This part carries the valve body of a robot's water monitor and closes it underneath, where the body is open over 114 mm and holds water at 8 bar. Take the valve's vertical axis as datum. The body's foot is 229 mm across, on a gasket, with eight M16 bolts on a 190.5 mm circle; an M16 drain valve must screw in on the axis from below. The part lies on 30 mm frame tubes that run fore and aft 185 mm to each side, with M8 screws 133 mm ahead and 83 mm behind, and on a cross tube 195 mm behind, with M8 screws 150 mm to each side. Recoil of 800 N acts 278 mm above the part, and 2,000 N of equipment may stand on it. It works outdoors in spray; 30 are needed a year.

Water pressure, not recoil, sets the thickness. Taken as a disc held at the bolt circle, with pressure over all of it, a 12 mm plate sees 1.24 × 0.8 MPa × (95 / 12)² = 62 MPa, and about twice that at the edge of the drain's hole. An 8 mm plate would bow 3.4 times as far away from its gasket.

The material is 6061-T6, laser cut, then drilled and tapped, and powder coated with its thread masked. The outline is 450 x 525 mm, so that it covers the tubes at both sides and the cross tube behind. Its corners are cut off by 55 mm and rounded.

Eight 18 mm holes take the M16 bolts and six 9 mm holes the frame's screws. The drain's thread is cut straight into the 12 mm plate, six turns of M16. A 40 x 14 mm slot lies near the left front corner.

CAD program (CadQuery, mm):

```python
"""Monitor plate. The solid's origin lies on the valve's axis, at the plate's underside; the front is toward -y, the left toward +x.
The y values listed below are measured from the robot's middle, 30 behind that axis, and are moved to it at the end."""

import cadquery as cq

CLEAR = {4: 4.5, 5: 5.5, 6: 6.6, 8: 9, 10: 11, 12: 13.5, 16: 18}
RIBS = [(-531.5, -1), (-185, 1), (75, -1), (178, 1)]  # the hull's ribs: place, and the way each one's flange points; the middle two take the screws at the fore-and-aft tubes
RIB_ROWS = (14, 22)
FRAME_Y = (-405, 165)
BEARER_X = 185
FRAME_BOLTS_X = ((150, 203), (150,))
PLATE_SLOT = (40, 14)
PLATE_SLOT_AT = (135, -285)
BEARER_BOLTS_Y = [y + way * RIB_ROWS[1] for y, way in RIBS[1:3]]
PLATE_X, PLATE_Y, PLATE_T, PLATE_CORNER = 225, (-335, 190), 12, 55
PAN_Y = -30
BASE_PCD = 190.5


def both_ends(points):
    """Points of one half, followed by their mirror images: a closed outline if they run along an edge."""
    return [*points, *((-u, v) for u, v in reversed(points))]


def moved_by(points, datum):
    return [(u - datum[0], v - datum[1]) for u, v in points]


FRAME_BOLTS = [both_ends([(x, y) for x in xs]) for xs, y in zip(FRAME_BOLTS_X, FRAME_Y)]
BEARER_BOLTS = both_ends([(BEARER_X, y) for y in BEARER_BOLTS_Y])

front, rear = (y - PAN_Y for y in PLATE_Y)
edge = [(PLATE_X - PLATE_CORNER, front), (PLATE_X, front + PLATE_CORNER), (PLATE_X, rear - PLATE_CORNER), (PLATE_X - PLATE_CORNER, rear)]
base = (
    cq.Workplane("XY")
    .polyline(both_ends(edge))
    .close()
    .extrude(PLATE_T)
    .edges("|Z")
    .fillet(6)
    .faces(">Z")
    .workplane(origin=(0, 0, PLATE_T))
    .polarArray(BASE_PCD / 2, 0, 360, 8)
    .hole(CLEAR[16])
    .pushPoints(moved_by(BEARER_BOLTS + FRAME_BOLTS[1], (0, PAN_Y)))
    .hole(CLEAR[8])
    .pushPoints([(0, 0)])
    .hole(16)  # for the valve body's drain
    .pushPoints(moved_by([PLATE_SLOT_AT], (0, PAN_Y)))
    .slot2D(*PLATE_SLOT)
    .cutThruAll()
)

result = base
```
